A pair of these plates, one on each side, hangs a camera mast from the tip of a robot's boom. With the tip's 16 mm pin as datum and the mast upright, a second 16 mm pin lies 100 mm below for the actuator that swings the mast, and the mast, a 50 mm square tube, is centred 59 mm in front, with M5 through screws 12 mm each side of its centreline at 20 mm above and 120 mm below the datum. The boom, 50 mm high, runs back from the tip between the plates; as the mast swings out, an M8 × 1 proximity switch must see the boom at 35° between it and the line through the pins, and a 10 mm sleeve on an M5 cross screw must block it at 30°. The actuator pushes with up to 5.3 kN, and at the stop its line passes up to 56 mm from the tip's pin. The plates work outdoors, and 20 are needed a year.

All that matters here is where the holes lie relative to each other. One laser-cut plate holds them all, and both sides take the same piece.

Each plate takes half of 5.3 kN. On a 16 mm pin in 4 mm of 5052 that is 2650 / 64 = 41 MPa of bearing pressure. The stop's screw presses harder. With the mast driven against the boom, the sleeve takes 5.3 × 56 / 70 = 4.2 kN, and half of that on a 5 mm screw is 2120 / 20 = 106 MPa. 5052-H32 yields at 160 MPa or more, so 4 mm is enough there too. Steel would only add mass at the end of the boom. The pin holes are reamed.

- **Stop hole:** the sleeve touches the boom's top face 70 mm from the tip. That puts its centre 9 mm behind and 76 mm above the datum, so the plate has a horn that rises to 86 mm.
- **Switch hole:** 7 mm behind and 54 mm above, where the boom's top edge arrives at 35°, before the sleeve touches. It is tapped M8 × 1 to hold the switch, so the laser cuts it at 7 mm, not at the 8 mm drawn.
- **Mast holes:** four of 5.5 mm, in two pairs 140 mm apart, which gives the joint its lever against the swing.

The model, in OpenSCAD:

```openscad
// Mast lug.

$fn = 96;

SENSOR = [8, 40];
LINK_DROP = 100;
BOOM_H = 50;
LINK_PIN_D = 16;
MAST = 50;
MAST_Y = -59;
MAST_LUG_T = 4;
// a cross pin meets the boom, and a switch sees it before: degrees between lug and boom, and how far from the tip
MAST_STOP = [30, 70];
MAST_LIMIT = [35, 48];
MAST_SLEEVE = [10, MAST, 0.3, 5.3];
CLEAR_5 = 5.5;
BOTH = [-1, 1];

function unit(v) = v / norm(v);

// The arc of radius r that rounds corner p between its neighbours a and b.
function rounded(a, p, b, r) =
    let (
        u = unit(a - p),
        v = unit(b - p),
        half = acos(u * v) / 2,
        centre = p + unit(u + v) * r / sin(half),
        from = p + u * r / tan(half) - centre,
        start = atan2(from.y, from.x),
        sweep = sign(u.y * v.x - u.x * v.y) * (180 - 2 * half),
        steps = ceil($fn * abs(sweep) / 360)
    )
    [for (i = [0:steps]) let (t = start + sweep * i / steps) centre + r * [cos(t), sin(t)]];

// A polygon; a corner's third number is its radius.
module outline(corners) {
    n = len(corners);
    points = [for (c = corners) [c[0], c[1]]];
    polygon([
        for (i = [0:n - 1])
            each rounded(points[(i + n - 1) % n], points[i], points[(i + 1) % n], corners[i][2])
    ]);
}

module bore(places, d) {
    for (p = places)
        translate(p) circle(d = d);
}

MAST_LUG_SCREWS = [for (j = BOTH, z = [20, -LINK_DROP - 20]) [MAST_Y + j * 12, z]];

// A place on the lug, as [y, z], gap over the boom's top when lug and boom stand at this angle.
function over_boom(angle, along, gap) =
    let (off = BOOM_H / 2 + gap)
    [along * sin(angle) - off * cos(angle), along * cos(angle) + off * sin(angle)];

MAST_STOP_AT = over_boom(MAST_STOP[0], MAST_STOP[1], MAST_SLEEVE[0] / 2);
MAST_LIMIT_AT = over_boom(MAST_LIMIT[0], MAST_LIMIT[1], 0);

front = MAST_Y - MAST / 2 + 2;
y = MAST_STOP_AT[0];
z = MAST_STOP_AT[1];

rotate([90, 0, 90])
    linear_extrude(MAST_LUG_T, center = true)
        difference() {
            outline([
                [front, 34, 5],
                [MAST_Y + 25, 34, 20],
                [y - 8, z + 10, 9],
                [y + 10, z + 10, 9],
                [16, -14, 13],
                [-22, -LINK_DROP / 2, 30],
                [16, 14 - LINK_DROP, 13],
                [16, -14 - LINK_DROP, 13],
                [MAST_Y + 25, -34 - LINK_DROP, 20],
                [front, -34 - LINK_DROP, 5]
            ]);
            bore([[0, 0], [0, -LINK_DROP]], LINK_PIN_D);
            bore(concat(MAST_LUG_SCREWS, [MAST_STOP_AT]), CLEAR_5);
            bore([MAST_LIMIT_AT], SENSOR[0]);
        }
```
